- Accessories for a small drone clip onto this part. They need two by three toy-brick studs: 4.8 mm across, 1.8 high, 8 apart.
- Datum: middle of the stud field on the top face; nose toward -y.
- Contact screws, M1.6 with heads 2.8 x 1.0 mm, go through the four studs at y = 0 and -8, heads flush with the stud tops. They pull up a circuit board whose upper face lies 1.8 mm below the datum. Between these studs the port has a slot through the top, 1.8 mm wide and 7 long, with its middle at y = -5.2.
- Two frame bosses, 3.0 mm across at the foot and 2.92 at the top, with 1.0 mm holes, stand at (±4, 8) with tops 1.15 mm below the datum.
- The frame's roof is 3.6 mm below. A spring latch under the rear edge, 10.2 mm wide and 2.8 mm below, needs room to lift.
- The drone's outer cover goes on afterwards, with an opening 16.8 mm wide.
- Load: 4 g carried, and a child's pull on the accessory.
- Outdoors, damp included. 300,000 a year.

Stud grip depends on hundredths of a millimetre. ABS hardly changes size in damp air, and a precision two-plate mould repeats the studs every time.

The six studs are 4.8 mm across with 0.25 mm rounded edges. The front four have recesses of 2.9 x 1.0 mm, so the contact heads finish flush, and bosses below them meet the circuit board.

The rear two are hollow. Two 1.2 x 4 mm screws go down inside them to the frame, with their heads about 1 mm below the stud tops, clear of an accessory. Under the deck, collars 0.8 mm high fit over the frame's bosses with about 0.22 mm of play and locate it.

Two screws at one end would let a pull lift the front. So a flange 0.9 mm wide runs along both sides, 1.35 mm below the top, and the outer cover lies over it. The underside is cut away at the rear, which leaves 0.6 mm above the latch.

CAD program (FreeCAD, mm):

```python
"""Stud deck. The brief's datum lies at (0, PORT_Y, DECK_TOP), which is (0, -4.2, 36.5) here."""

import math

import FreeCAD as App
import Part
from FreeCAD import Vector

BRICK, STUD_D, STUD_H, STUD_BORE = 8, 4.8, 1.8, 2.8  # toy-brick grid and stud
BAY_ROOF = 31.9
ROOF_T = 1.0
WALL = 1.0
ROOF_TOP = BAY_ROOF + ROOF_T
LATCH_W = 10.2
LATCH_T = 1.8
LATCH_TOP = BAY_ROOF + LATCH_T
DECK_SCREW_D = 1.2
BOSS_D = 3.3
SEAT_H, SEAT_PLAY, LEAD_IN = 0.8, 0.15, 0.3  # height of the collars that fit over the frame's bosses, and their bore less DECK_BOSS_D; usual chamfer
DECK_X = 8.3
DECK_REAR = 9
DECK_TOP = 36.5
DECK_T = 1.15
DECK_NOSE = [(DECK_X, -17), (7.3, -24.8), (5.3, -30), (2.9, -33.3), (0, -34.7)]
DECK_SLOPE = [(-15, DECK_TOP), (-21, 35.9), (-27, 34.5), (-36, 31.8)]
DECK_FLANGE, DECK_FLANGE_DROP, DECK_FLANGE_END = 0.9, 1.35, -21
PORT_Y = -4.2  # the middle row of studs
CONTACTS = [(way * BRICK / 2, PORT_Y - row * BRICK) for row in (0, 1) for way in (-1, 1)]
DECK_SCREWS = [(way * BRICK / 2, PORT_Y + BRICK) for way in (-1, 1)]  # black, deep in the two hollow studs
DECK_BOSS_D = 3.0
PORT_SLOT = (-9.4, 7, 1.8)  # middle, length, width
CONTACT_HEAD_D = 2.8
CONTACT_HEAD_H = 1.0
CONTACT_D = 1.6
BOARD_T = 0.8
PORT_BOARD_Z = 33.9


def block(x, y, z):
    """A box between two values on each axis."""
    return Part.makeBox(x[1] - x[0], y[1] - y[0], z[1] - z[0], Vector(x[0], y[0], z[0]))


def pin(x, y, z0, z1, d, draft=0.0):
    """A round boss or core that is d across at z0 and narrows toward z1."""
    base, way, length = Vector(x, y, z0), Vector(0, 0, 1 if z1 > z0 else -1), abs(z1 - z0)
    if not draft:
        return Part.makeCylinder(d / 2, length, base, way)
    return Part.makeCone(d / 2, d / 2 - length * math.tan(math.radians(draft)), length, base, way)


def both_sides(points):
    """The points of the +X half, then their mirror images in reverse."""
    return [Vector(*p) for p in points] + [Vector(-p[0], *p[1:]) for p in reversed(points) if p[0]]


def shield(grow, rear):
    """The deck's outline in plan."""
    side = [(x + grow * x / DECK_X, y - grow * (1 - x / DECK_X), 25) for x, y in DECK_NOSE]
    nose = Part.BSplineCurve()
    nose.interpolate(Points=both_sides(side), InitialTangent=Vector(0, -1, 0), FinalTangent=Vector(0, 1, 0))
    back = Part.makePolygon(both_sides([side[0], (side[0][0], rear, 25)])[::-1])
    return Part.Face(Part.Wire([nose.toShape()] + back.Edges))


def under_deck(drop):
    """All that lies under the deck's upper surface, lowered by drop."""
    points = [Vector(0, y, z - drop) for y, z in DECK_SLOPE]
    slope = Part.BSplineCurve()
    slope.interpolate(Points=points, InitialTangent=Vector(0, -1, 0), FinalTangent=Vector(0, -1, -0.32))
    rest = Part.makePolygon([points[-1], Vector(0, points[-1].y, 20), Vector(0, 15, 20), Vector(0, 15, points[0].z), points[0]])
    face = Part.Face(Part.Wire([slope.toShape()] + rest.Edges))
    return face.extrude(Vector(14, 0, 0)).fuse(face.extrude(Vector(-14, 0, 0))).removeSplitter()


def make_deck():
    wide, inner = DECK_X + DECK_FLANGE, DECK_X - 1.1
    deck = shield(0, DECK_REAR).extrude(Vector(0, 0, 15))
    deck = deck.common(under_deck(0))
    deck = deck.cut(under_deck(DECK_FLANGE_DROP + 0.1))
    flange = block((-wide, wide), (DECK_FLANGE_END, DECK_REAR), (ROOF_TOP, DECK_TOP)).common(under_deck(DECK_FLANGE_DROP))
    deck = deck.fuse(flange).removeSplitter()
    room = block((-inner, inner), (-27, DECK_REAR - WALL), (30, DECK_TOP)).common(under_deck(DECK_T))
    deck = deck.cut(room.common(shield(-1, DECK_REAR).extrude(Vector(0, 0, 15))))
    deck = deck.cut(block((-LATCH_W / 2 - 0.4, LATCH_W / 2 + 0.4), (0, DECK_REAR + 1), (30, LATCH_TOP + 0.6)))  # room for the latch to lift

    top = DECK_TOP + STUD_H
    studs = [pin(x, y, DECK_TOP, top, STUD_D) for x, y in CONTACTS + DECK_SCREWS]
    deck = deck.multiFuse(studs).removeSplitter()
    deck = deck.makeFillet(0.25, [e for e in deck.Edges if e.CenterOfMass.z > top - 0.01])

    for x, y in CONTACTS:
        deck = deck.fuse(pin(x, y, DECK_TOP - 0.5, PORT_BOARD_Z + BOARD_T, BOSS_D + 0.3)).removeSplitter()
        deck = deck.cut(pin(x, y, top, top - CONTACT_HEAD_H, CONTACT_HEAD_D + 0.1))
        deck = deck.cut(pin(x, y, top, ROOF_TOP, CONTACT_D + 0.2))
    for at in DECK_SCREWS:
        seat, bore = DECK_TOP - DECK_T, DECK_BOSS_D + SEAT_PLAY
        collar = pin(*at, seat, seat - SEAT_H, bore + 1.7).cut(pin(*at, seat, seat - SEAT_H, bore))
        collar = collar.cut(pin(*at, seat - SEAT_H, seat - SEAT_H + LEAD_IN, bore + 0.5, 45))
        deck = deck.fuse(collar).removeSplitter()
        deck = deck.cut(pin(*at, top, DECK_TOP, STUD_BORE))
        deck = deck.cut(pin(*at, top, ROOF_TOP, DECK_SCREW_D + 0.2))

    middle, length, width = PORT_SLOT
    slot = block((-width / 2, width / 2), (middle - length / 2, middle + length / 2), (ROOF_TOP, ROOF_TOP + 5))
    slot = slot.makeFillet(0.5, [e for e in slot.Edges if e.BoundBox.ZLength > 1])
    return deck.cut(slot)


result = make_deck()
Part.show(result)
```
